This part cools a wall-mounted power regulator in still air and carries everything inside it. Datum: centre of its top face, x across, y up the wall.

- Three modules, 50 W each, base 93 x 20, at x -99, 0, 99, y -12.5: two M5 at ±40, seat flat to 0.05.
- From each module's x, M6 at -29.7 (y -96, -32.5) and +9.9 (y -32.5). Those at -32.5 hold 15 mm hexagons, level with the modules.
- Earth, M6, under 12 mm washers on bare metal: (128.7, -93) for the site's conductor, (-108.9, 70) for the leads to the case.
- M3: y 7, x -39.6, 9.9, 69.3, 118.8; y 97, x -39.6, 39.6, 118.8; (-89.1, 45), (128.7, 95), (138.6, 12), (138.6, 36).
- Case sides, 297.6 apart: M4 at y ±77, 18.5 down.

End panels are 227 apart; the wall is 41 below. 1,000 a year.

Still air needs area, and the fins must run up the wall, so I extrude 6063 along y and saw it to 225.5. The finished section is 297 wide and 40 high, with 29 gaps at 9.9 pitch.

That pitch comes from the holes. Nearly all lie on multiples of 9.9, and the module screws miss by only 0.4. Each one therefore opens into a gap, 6.7 wide at the root, and cuts no fin. The 8 mm base gives an M6 thread 1.3 diameters.

Fins taper from 3.2 to 2, with rounded roots and tips, so that the die fills. The two outer fins are about 6 thick to hold the M4 side threads. Their outer faces can't stay as extruded: a section this wide can be over 1 mm out, and the case leaves only 0.6 in all, so a wide one wouldn't go in. The die is therefore cut 3 wider, at 300, and both sides are milled to 297 ±0.1.

As extruded, the face won't be flat to 0.05. I skim a band 40 wide by 0.5 deep, which takes modules and hexagons at one level. A spare M6 hole at (108.9, 70) holds the fourth corner down for milling. Black anodising helps it radiate. It also insulates, and the case is earthed through this part, so a film under the earth washers could leave the case unearthed. Both earth holes are therefore masked with flanged plugs before anodising. These keep a 14 mm circle of bare metal round each, 1 mm beyond the washer all round.

CAD program (FreeCAD, mm):

```python
"""Heat sink."""

import FreeCAD as App
import Part
from FreeCAD import Vector

FIN_PITCH, FIN_GAPS = 9.9, 29
FIN_ROOT, FIN_TIP_R, FIN_ROOT_R = 3.2, 0.5, 1.5
FIN_TIP = 2  # thinner tips don't fill a die this wide
SINK_W, SINK_L, SINK_H = FIN_PITCH * (FIN_GAPS + 1), 225.5, 40  # extruded 3 wider, then both sides are milled to this width
SINK_BASE = 8
DECK = 41  # height of the sink's top face; the holes in it open between the fins
SEAT_W, SEAT_REAR, SKIM = 40, 11, 0.5  # the band that is milled flat for modules and stand-offs
SIDE_SCREWS = [(y, 22.5) for y in (-77, 77)]
PHASES = [10 * FIN_PITCH * n for n in (-1, 0, 1)]
LINE_X, LINE_Y = -3 * FIN_PITCH, -96
FUSE_CENTRES = 63.5
STUD_OUT = 20
MODULE_Y = LINE_Y + FUSE_CENTRES + STUD_OUT
MODULE_HOLES = (-40, 40)
LOAD_X = FIN_PITCH  # between two fins
SEAT_Y = MODULE_Y + SEAT_REAR - SEAT_W / 2
EARTH_AT = (13 * FIN_PITCH, -93)  # here and at BOND_AT, a 14 mm circle is masked from the anodising
BOND_AT = (-11 * FIN_PITCH, 70)
BOARD_AT = (4 * FIN_PITCH, 52)
BOARD_HOLES = [(n * FIN_PITCH, -45) for n in (-8, -3, 3, 8)] + [(n * FIN_PITCH, 45) for n in (-8, 0, 8)]
TRIP_AT = (14 * FIN_PITCH, 24)
TRIP_HOLES = (-12, 12)
CLIPS = [(-9 * FIN_PITCH, 45), (13 * FIN_PITCH, 95)]
BOARD_SCREWS = [(BOARD_AT[0] + x, BOARD_AT[1] + y) for x, y in BOARD_HOLES]
SPACERS = BOARD_SCREWS + CLIPS
LINE_STUDS = [(x + LINE_X, LINE_Y) for x in PHASES]
FUSE_STUDS = [(x + LINE_X, MODULE_Y - STUD_OUT) for x in PHASES]
LOAD_STUDS = [(x + LOAD_X, MODULE_Y - STUD_OUT) for x in PHASES]
MODULE_SCREWS = [(x + dx, MODULE_Y) for x in PHASES for dx in MODULE_HOLES]
TRIP_SCREWS = [(TRIP_AT[0], TRIP_AT[1] + dy) for dy in TRIP_HOLES]
TOOLING_HOLE = (-BOND_AT[0], BOND_AT[1])  # holds the fourth corner for milling
DECK_HOLES = {3: SPACERS + TRIP_SCREWS, 5: MODULE_SCREWS, 6: LINE_STUDS + FUSE_STUDS + LOAD_STUDS + [EARTH_AT, BOND_AT, TOOLING_HOLE]}


def sink_profile():
    root, tip = (FIN_PITCH - FIN_ROOT) / 2, (FIN_PITCH - FIN_TIP) / 2
    points = [(-SINK_W / 2, 0), (-SINK_W / 2, -SINK_H)]
    for n in range(FIN_GAPS):
        x = (n - (FIN_GAPS - 1) / 2) * FIN_PITCH
        points += [(x - tip, -SINK_H), (x - root, -SINK_BASE), (x + root, -SINK_BASE), (x + tip, -SINK_H)]
    points += [(SINK_W / 2, -SINK_H), (SINK_W / 2, 0), points[0]]
    return Part.Face(Part.makePolygon([Vector(x, -SINK_L / 2, z) for x, z in points]))


def gap_edges(shape, z):
    """The lengthwise edges at height z, without the sink's outer corners."""
    return [
        e for e in shape.Edges
        if abs(e.Length - SINK_L) < 0.01
        and abs(e.CenterOfMass.z - z) < 0.01
        and abs(e.CenterOfMass.x) < SINK_W / 2 - 0.01
    ]


sink = sink_profile().extrude(Vector(0, SINK_L, 0))
sink = sink.makeFillet(FIN_ROOT_R, gap_edges(sink, -SINK_BASE))
sink = sink.makeFillet(FIN_TIP_R, gap_edges(sink, -SINK_H))

sink = sink.cut(Part.makeBox(SINK_W, SEAT_W, SKIM, Vector(-SINK_W / 2, SEAT_Y - SEAT_W / 2, -SKIM)))

holes = []
for thread, places in DECK_HOLES.items():
    for x, y in places:
        holes.append(Part.makeCylinder(thread / 2, SINK_BASE + FIN_ROOT_R, Vector(x, y, 0), Vector(0, 0, -1)))
for x in (-SINK_W / 2, SINK_W / 2):
    for y, z in SIDE_SCREWS:
        holes.append(Part.makeCylinder(4 / 2, 2 * FIN_PITCH, Vector(x - FIN_PITCH, y, z - DECK), Vector(1, 0, 0)))

result = sink.cut(holes)
Part.show(result)
```
